A robotic hand needs a soft, grippy cover on the hard plastic shell of its palm, where tools, boxes and sometimes oily parts are pressed by the fingers. Measured from the wrist's mounting face (z up, x to the thumb, y to the back), the shell spans x −38 to 33.5 with its front at y −24.8 at z 55; −42.4 to 38.7 and −24.4 at z 76; −42.8 to 39.1 and −14.6 at z 92; −43 to 39 and −12 at z 112. It ends near z 129, falling to about 125 on the little finger's side, and meets the back shell at y −4.5. The thumb swings in a hollow that takes the shell's corner beyond about x 7.8 and below about z 96.5. We need 600 a year.

The cover has to follow a double-curved shell closely and stand oil, so it is NBR pressed over a core with the shell's own shape, then bonded on.

It is 1.3 mm thick on the front, measured square to the palm's plane, and 0.9 mm on the sides, where less is gripped and each millimetre widens the hand. It wraps round the flanks and ends at y −5.5, 1 mm before the joint between the shells, so the shells part without cutting rubber.

The pad starts at z 54.5 and ends within 0.1 mm of the shell's upper edge. A corner is left out for the thumb: the edge runs up x 7.3, turns through a 26 mm radius and leaves along z 97.3. It therefore stops just short of the hollow and has no free lip there for the thumb to peel. The sides lean 1.5° so that the pad leaves the mould.

CAD program (CadQuery, mm):

```python
"""Palm pad."""

import math
import cadquery as cq

PARTING = -4.5
PALM = [
    (38, -24.6, 24.6, -25.4, 25.4, (2.15, 1.87), PARTING),
    (42, -25.2, 25.2, -25.4, 25.4, (2.15, 1.87), PARTING),
    (46, -29, 27, -25.2, 25.2, (2.6, 2.3), PARTING),
    (50, -33.5, 30, -25, 25, (3.4, 2.9), PARTING),
    (55, -38, 33.5, -24.8, 24.5, (4.3, 3.4), PARTING),
    (60, -40.2, 36, -24.8, 24, (4.4, 3.5), PARTING),
    (68, -41.8, 38, -24.8, 23, (4.5, 3.5), PARTING),
    (76, -42.4, 38.7, -24.4, 22, (4.6, 3.6), PARTING),
    (84, -42.7, 39, -20.6, 21, (4.9, 4.2, 3.2), PARTING),
    (92, -42.8, 39.1, -14.6, 20.2, (5.4, 5, 2.3), PARTING),  # a rounder corner on the thumb's side lets the bent thumb by
    (99, -42.9, 39.1, -12.4, 19.7, (5.9, 5, 2.5), PARTING),
    (104.5, -42.9, 39.1, -12.1, 19.3, (6.3, 5, 4.8), PARTING),
    (112, -43, 39, -12, 19, (6.7, 5, 5.6), PARTING),
    (128, -42.7, 38.5, -11.8, 18.5, (7.5, 5, 5.6), PARTING),
    (140, -42.5, 37.5, -11.8, 17.2, (7.5, 5, 5.6), PARTING),
]
PAD_SIDE, PAD_FRONT, PAD_EDGE = 0.9, 1.3, -5.5  # the rubber's thickness, and the y at which it ends
PAD_OUTLINE = [(-50, 54.5, 0), (7.3, 54.5, 1), (7.3, 97.3, 26), (50, 97.3, 0), (50, 128.4, 0), (0, 129.3, 400), (-50, 125, 0)]


def section(z, x0, x1, y0, y1, n, mid, slope):
    """The outline across Z at z, below the widest line: x0 to x1 wide at y = mid, down to y0. The sides lean in by slope.

    n is the fullness above, below, and below toward x1: 2 an ellipse, 6 nearly square.
    """
    x, half, high, corners = (x0 + x1) / 2, (x1 - x0) / 2, y0 - mid, (n[-1], n[1])
    lean = min(slope * abs(high), 0.6 * half)
    turns = [(k * math.pi / 400, 2 / corners[k > 200]) for k in range(401)]
    rise = [abs(math.sin(t)) ** power if 0 < k < 400 else 0 for k, (t, power) in enumerate(turns)]
    fine = [
        cq.Vector(x + (half - lean * r) * math.copysign(abs(math.cos(t)) ** power, math.cos(t)), mid + high * r, z)
        for (t, power), r in zip(turns, rise)
    ]
    run = [0]
    for a, b in zip(fine, fine[1:]):
        run.append(run[-1] + (b - a).Length)
    points, i = [fine[0]], 0
    for k in range(1, 12):
        s = run[-1] * k / 12
        while run[i + 1] <= s:
            i += 1
        points.append(fine[i] + (fine[i + 1] - fine[i]) * ((s - run[i]) / (run[i + 1] - run[i])))
    points.append(fine[-1])
    ways = [cq.Vector(-lean, way * high, 0).normalized() * (run[-1] / 12) for way in (1, -1)]
    curve = cq.Edge.makeSpline(points, tangents=ways, parameters=list(range(13)), scale=False)
    return cq.Wire.assembleEdges([curve, cq.Edge.makeLine(fine[-1], fine[0])])


def even(rows, count):
    """Rows at even steps, on curves that pass through the given ones and never overshoot them."""
    flat = [(*r[:5], *(*r[5], r[5][-1])[:3], r[6]) for r in rows]
    steps = [math.hypot(b[0] - a[0], max(abs(v - u) for u, v in zip(a[1:5], b[1:5]))) for a, b in zip(flat, flat[1:])]
    rates = [[(v - u) / h for u, v in zip(a, b)] for a, b, h in zip(flat, flat[1:], steps)]
    slopes = [rates[0], *([2 * p * q / (p + q) if p * q > 0 else 0 for p, q in zip(a, b)] for a, b in zip(rates, rates[1:])), rates[-1]]
    out = []
    for i in range(count):
        s, k = i * sum(steps) / (count - 1), 0
        while k < len(steps) - 1 and s > steps[k]:
            s, k = s - steps[k], k + 1
        t, h = s / steps[k], steps[k]
        ends = zip(flat[k], flat[k + 1], slopes[k], slopes[k + 1])
        r = [(1 + 2 * t) * (1 - t) ** 2 * a + t * (1 - t) ** 2 * h * p + t * t * (3 - 2 * t) * b + t * t * (t - 1) * h * q for a, b, p, q in ends]
        out.append((*r[:5], tuple(r[5:8]), r[8]))
    return out


def skin(rows, draft=1.5, count=26):
    """A smooth solid through rows, below the widest line."""
    rows = even(rows, count)
    near = [(rows[max(k - 1, 0)], rows[min(k + 1, count - 1)]) for k in range(count)]
    steep = [max(math.hypot(1, (b[i] - a[i]) / (b[0] - a[0])) for i in (1, 2)) for a, b in near]
    wires = [section(*r, math.tan(math.radians(draft)) * s) for r, s in zip(rows, steep)]
    return cq.Workplane(obj=cq.Solid.makeLoft(wires))


def palm_pad_outside():
    rows = [(z, x0 - PAD_SIDE, x1 + PAD_SIDE, y0 - PAD_FRONT, *rest) for z, x0, x1, y0, *rest in PALM]
    block = (
        cq.Workplane("XZ", origin=(0, PAD_EDGE, 0))
        .polyline([(x, z) for x, z, _ in PAD_OUTLINE])
        .close()
        .extrude(30)
    )
    for x, z, r in PAD_OUTLINE:
        if r:
            block = block.edges(cq.selectors.NearestToPointSelector((x, PAD_EDGE - 15, z))).fillet(r)
    return skin(rows).intersect(block)


pad = palm_pad_outside().cut(skin(PALM))

result = pad
```
